Upper half of a 12 V linear actuator's body. An opposite half meets it at axis height. Datum: rear pin centre, x forward, y sideways, z up from the axis.
- Vertical 4 mm pin at x = 0, in a fork with an 8.2 mm gap shared by both halves.
- Motor: 12 mm round, side flats 10 mm apart, x = 7.5 to 22.5. Gearbox: 10 wide, 12 high, to x = 31.5; its 4 mm output bush goes on to x = 32.2.
- Bearing outer ring: 9 mm outside, 7.9 inside, rear face at x = 32.7; pushes back with 40 N, 100 N at a jam.
- Tube: 16 mm round cut to 12 high, from x = 32.7, with a 3.2 mm hole on top at x = 39.2; pulls forward equally hard.
- Circuit board: y = 5.5 to 6.3, 10 high to x = 31.4, then 5.7; parts 2.5 mm tall outside it.
- Grommet neck, 2.6 x 4.4 mm, through the rear wall at y = 6.2.
- At most 22 mm wide, 8.5 mm above the axis.
- IP54, -10 to 50 °C; 50,000 a year.

At 50,000 a year, with this many seats in one piece, moulding is the obvious choice. PA6-GF30 gives stiffness to the thrust rib. Every seat opens towards the seam, so the mould needs no side cores.

The 6 mm motor radius, 0.1 mm of play and a 1.4 mm wall set the height of 7.5 mm. One side bulges by 1 mm for the board's parts. Saddles bed the can in adhesive. A rib behind the bearing takes the push from the outer ring and stays clear of the inner one. With the other half's rib it bears on about 12.6 mm², after the lead-in at the seam: 100/12.6 = 8 MPa at a jam.

The tube has 0.1 mm of play for adhesive, and two crush ribs take that play up while it sets. A 3 mm peg enters its hole and backs up the bond in pull. The seam has a 0.8 mm deep rebate for the other half's lip, which makes a longer path for water. Four 3.6 mm bosses with 1.15 mm pilots take 1.4 mm screws.

The model, in build123d:

```python
"""Housing."""

import functools
import math
from build123d import *

PIN_HOLE = 4.1  # free fit on a 4 mm clevis pin
EYE_END = 4.5  # from each pin to its end of the actuator
AXIS_Z = 7.5
CASE_REAR, CASE_FRONT = 4.5, 42.5
CASE_HALF = 9.5
BULGE, BULGE_END = 1, 33.3  # room for the board's parts and the wires
CASE_CORNER, CASE_EDGE, CASE_DRAFT = 1, 0.3, 2
WALL = 1.4
ROOM = AXIS_Z - WALL  # from the seam to each floor
RIB, RIB_DRAFT = 1, 0.5
LIP, LIP_HEIGHT, LIP_PLAY = 0.55, 0.7, 0.1  # stepped joint, whose play the adhesive fills
REAR_EYE_W, REAR_EYE_T, REAR_EYE_R = 10, 7.8, 4
SPIGOT_D, SPIGOT_H = 6, 0.8  # sets the two halves of the eye to each other
SCREW_INSET = 1.8
SCREW_XS = (6.5, 29)
SCREW_YS = (SCREW_INSET - CASE_HALF, CASE_HALF + BULGE - SCREW_INSET)
SCREWS = [(x, y) for x in SCREW_XS for y in SCREW_YS]
RECESS_W, RECESS_DEPTH = 3.4, 1.2
BOSS_D = 3.6
PILOT_D = 1.15
PILOT_DEPTH = ROOM
SADDLE_Z, SADDLE_GAP = 4.4, 4.4  # motor saddles: their height from the seam and the gap between a pair
CRUSH_W, CRUSH = 0.6, 0.03  # two crush ribs in the socket squeeze the tube by so much a side
LEAD_IN = 0.3  # on rib, pegs, slots and mouths
TUBE_D, TUBE_H = 16, 12
TUBE_FRONT = 98.2
TUBE_L, TUBE_WALL = 65.5, 1
TUBE_REAR = TUBE_FRONT - TUBE_L
TUBE_HOLE = 3.2
KEY_HOLE_INSET = 6.5  # the rear holes, for the shells' pegs
TUBE_PLAY = 0.1  # round the tube in its socket, where adhesive fills it
OUTER_RING_BORE = 7.9
MOTOR_X = 22.5  # between motor and gearbox
BOARD_Y, BOARD_T, BOARD_PLAY = 5.5, 0.8, 0.2
BOARD_REAR = 11
TAIL_W = 10
STRIP_W = 5.7
WIRE_Y = 6.2
GROMMET_H = 6.4
NECK_W = 2.6
NECK_H = 4.4
LOW = (Align.CENTER, Align.CENTER, Align.MIN)
DOWN = (0, 0, -1)


def span(x0, x1, y0, y1, mode=Mode.ADD):
    """A rectangle between its four sides, in the sketch that is open."""
    return Polygon((x0, y0), (x1, y0), (x1, y1), (x0, y1), align=None, mode=mode)


def turned(points):
    """A body of revolution about z, from the (diameter, z) corners of its half section."""
    with BuildPart() as body:
        with BuildSketch(Plane.XZ):
            Polygon(*[(d / 2, z) for d, z in points], align=None)
        revolve(axis=Axis.Z)
    return body.part


def flatted(d, across):
    """A circle with a flat above and below."""
    with BuildSketch() as section:
        Circle(d / 2)
        Rectangle(d + 1, across, mode=Mode.INTERSECT)
    return section.sketch


def case_outline(inset=0):
    """The shells' outline at the seam, or that of the room inside them."""
    rear, front, near, far = CASE_REAR + inset, CASE_FRONT - inset, inset - CASE_HALF, CASE_HALF - inset
    step = BULGE_END - inset * math.tan(math.radians(22.5))
    with BuildSketch() as outline:
        Polygon((rear, near), (front, near), (front, far), (step + BULGE, far), (step, far + BULGE), (rear, far + BULGE), align=None)
        fillet(outline.vertices(), CASE_CORNER if inset == 0 else 0.7)
    return outline.sketch


@functools.cache
def shell_skin(recessed=False):
    """The solid outside of one shell and its half of the rear eye, above the seam."""
    with BuildPart() as skin:
        extrude(case_outline(), AXIS_Z, taper=CASE_DRAFT)
        fillet(skin.edges().group_by(Axis.Z)[-1], CASE_EDGE)
        with BuildSketch() as eye:
            span(-EYE_END, CASE_REAR + WALL / 2, -REAR_EYE_W / 2, REAR_EYE_W / 2)
            fillet(eye.vertices().group_by(Axis.X)[0], REAR_EYE_R)
        extrude(amount=REAR_EYE_T / 2, taper=1)
        with Locations((0, 0, REAR_EYE_T / 2)):
            Cone(PIN_HOLE / 2, PIN_HOLE / 2 + 0.4, 0.4, mode=Mode.SUBTRACT)
        if recessed:
            # The screw heads lie in notches that are open to the sides
            with BuildSketch(Plane.XY.offset(AXIS_Z - RECESS_DEPTH)):
                for x, y in SCREWS:
                    out = math.copysign(RECESS_W, y)
                    with Locations((x, y)):
                        Circle(RECESS_W / 2)
                    span(x - RECESS_W / 2, x + RECESS_W / 2, *sorted((y, y + out)))
                    if x == SCREW_XS[0]:
                        span(x - RECESS_W, x, *sorted((y - out / 2, y + out)))
            extrude(amount=RECESS_DEPTH, mode=Mode.SUBTRACT)
    return skin.part


def boss_plan(d):
    """The four screw bosses, joined fully to the walls."""
    with BuildSketch() as bosses:
        for x, y in SCREWS:
            out = math.copysign(BOSS_D, y)
            with Locations((x, y)):
                Circle(d / 2)
            span(x - d / 2, x + d / 2, *sorted((y, y + out)))
            if x == SCREW_XS[0]:
                span(x - BOSS_D, x, *sorted((y - math.copysign(d / 2, y), y + out)))
    return bosses.sketch


def room_plan(grown):
    """The room at the seam, between walls and bosses, grown all round."""
    with BuildSketch() as plan:
        add(case_outline(WALL - grown))
        add(boss_plan(BOSS_D - 2 * grown), mode=Mode.SUBTRACT)
    return plan.sketch


def lip_plan(play):
    """The cover's lip, or the housing's rebate. On both sides it runs unbroken from the grommet, inside the screws, to the tube's socket."""
    with BuildSketch() as lip:
        add(room_plan(LIP + play))
        add(room_plan(-2 * play), mode=Mode.SUBTRACT)
        span(CASE_FRONT - WALL - 1 + play, CASE_FRONT, -CASE_HALF, CASE_HALF, Mode.SUBTRACT)
        span(CASE_REAR, SCREW_XS[0] + 1 - play, WIRE_Y - NECK_W / 2 - 0.6 + play, CASE_HALF + BULGE, Mode.SUBTRACT)
    return lip.sketch


@functools.cache
def shell_room(recessed):
    """All that is hollow in one shell: the room less its bosses, ribs, saddles and peg."""
    floor = Plane.XY.offset(ROOM)
    wide = CASE_HALF + 2 * BULGE
    slot = (BOARD_Y - BOARD_PLAY, BOARD_Y + BOARD_T + BOARD_PLAY)
    saddles = (BOARD_REAR - LEAD_IN, MOTOR_X - 0.1)
    with BuildPart() as room:
        extrude(case_outline(WALL), ROOM, taper=CASE_DRAFT)
        fillet(room.edges().group_by(Axis.Z)[-1], 0.4)

        # Screw bosses
        extrude(boss_plan(BOSS_D), ROOM, taper=-RIB_DRAFT, mode=Mode.SUBTRACT)
        if recessed:
            with BuildSketch(floor):
                with Locations(*SCREWS):
                    Circle(RECESS_W / 2 + 0.8)
            extrude(amount=AXIS_Z - RECESS_DEPTH - RIB - ROOM, mode=Mode.SUBTRACT)

        # Two pairs of saddles, in which the motor is bedded
        with BuildSketch(floor):
            for x in saddles:
                span(x - RIB, x, -wide, -SADDLE_GAP / 2)
                span(x - RIB, x, SADDLE_GAP / 2, wide)
        extrude(amount=SADDLE_Z - ROOM, mode=Mode.SUBTRACT)
        with BuildSketch(Plane.YZ.offset(saddles[0] - RIB)):
            add(flatted(2 * ROOM, 2 * ROOM - 0.4))
        extrude(amount=saddles[1] - saddles[0] + RIB)

        # One rib takes the push from the bearing's outer ring, and cradles the tube's end
        with BuildSketch(floor):
            span(TUBE_REAR - RIB, TUBE_REAR + RIB, -wide, wide)
        extrude(amount=ROOM, dir=DOWN, taper=RIB_DRAFT, mode=Mode.SUBTRACT)
        with BuildSketch(Plane.YZ.offset(TUBE_REAR - RIB)):
            Circle(OUTER_RING_BORE / 2)
        extrude(amount=RIB)
        with BuildSketch(Plane.XZ):
            Polygon((TUBE_REAR - LEAD_IN, 0), (TUBE_REAR, 0), (TUBE_REAR, 3 * LEAD_IN), align=None)
        extrude(amount=TUBE_D / 2 - LEAD_IN, both=True)

        # The tube's socket, with a crush rib at each end
        with BuildSketch(Plane.YZ.offset(TUBE_REAR)):
            add(flatted(TUBE_D + 2 * TUBE_PLAY, 2 * ROOM))
        extrude(amount=CASE_FRONT - TUBE_REAR + 1)
        for x in (TUBE_REAR + LEAD_IN, CASE_FRONT - WALL + LEAD_IN):
            with BuildSketch(Plane.YZ.offset(x)):
                Rectangle(2 * wide, 2 * AXIS_Z)
                add(flatted(TUBE_D - 2 * CRUSH, TUBE_H - 2 * CRUSH), mode=Mode.SUBTRACT)
            extrude(amount=CRUSH_W, mode=Mode.SUBTRACT)

        # Tapered slots for the board, in the front saddle and the rib
        for x, mouth, end in ((saddles[1] - RIB, SADDLE_Z, TAIL_W / 2), (TUBE_REAR - RIB, 0, STRIP_W / 2)):
            with BuildSketch(Plane.YZ.offset(x)):
                Polygon((slot[0] - LEAD_IN, mouth), (slot[1] + LEAD_IN, mouth), (slot[1], end + BOARD_PLAY), (slot[0], end + BOARD_PLAY), align=None)
            extrude(amount=RIB)

        # The grommet's notch, and room for its inner flange and the wires
        with BuildSketch(Plane.YZ.offset(CASE_REAR)):
            span(WIRE_Y - NECK_W / 2, WIRE_Y + NECK_W / 2, 0, NECK_H / 2)
        extrude(amount=WALL + 0.2)
        with BuildSketch(Plane.YZ.offset(CASE_REAR + WALL + 0.1)):
            span(WIRE_Y, WIRE_Y + NECK_W / 2 - 0.3, 0, GROMMET_H / 2 + 0.1)
        extrude(amount=BOSS_D / 2 + 1)

        # The peg that keys the tube
        peg, tip = TUBE_HOLE - 2 * TUBE_PLAY, ROOM - TUBE_WALL + 0.05
        with Locations((TUBE_REAR + KEY_HOLE_INSET, 0)):
            add(turned([(0, tip), (peg - 2 * LEAD_IN, tip), (peg, tip + LEAD_IN), (peg, AXIS_Z), (0, AXIS_Z)]), mode=Mode.SUBTRACT)

        # Half of the pin hole
        Cone(PIN_HOLE / 2 + 0.04, PIN_HOLE / 2, REAR_EYE_T / 2 - 0.2, align=LOW)
    return room.part


with BuildPart() as housing:
    add(shell_skin())
    add(shell_room(False), mode=Mode.SUBTRACT)
    extrude(lip_plan(LIP_PLAY), LIP_HEIGHT + LIP_PLAY, dir=(0, 0, 1), mode=Mode.SUBTRACT)
    Cylinder(SPIGOT_D / 2 + LIP_PLAY, SPIGOT_H + 0.1, align=LOW, mode=Mode.SUBTRACT)
    with Locations(*SCREWS):
        Cone(PILOT_D / 2 + 0.02, PILOT_D / 2 - 0.02, PILOT_DEPTH, align=LOW, mode=Mode.SUBTRACT)

result = housing.part
```
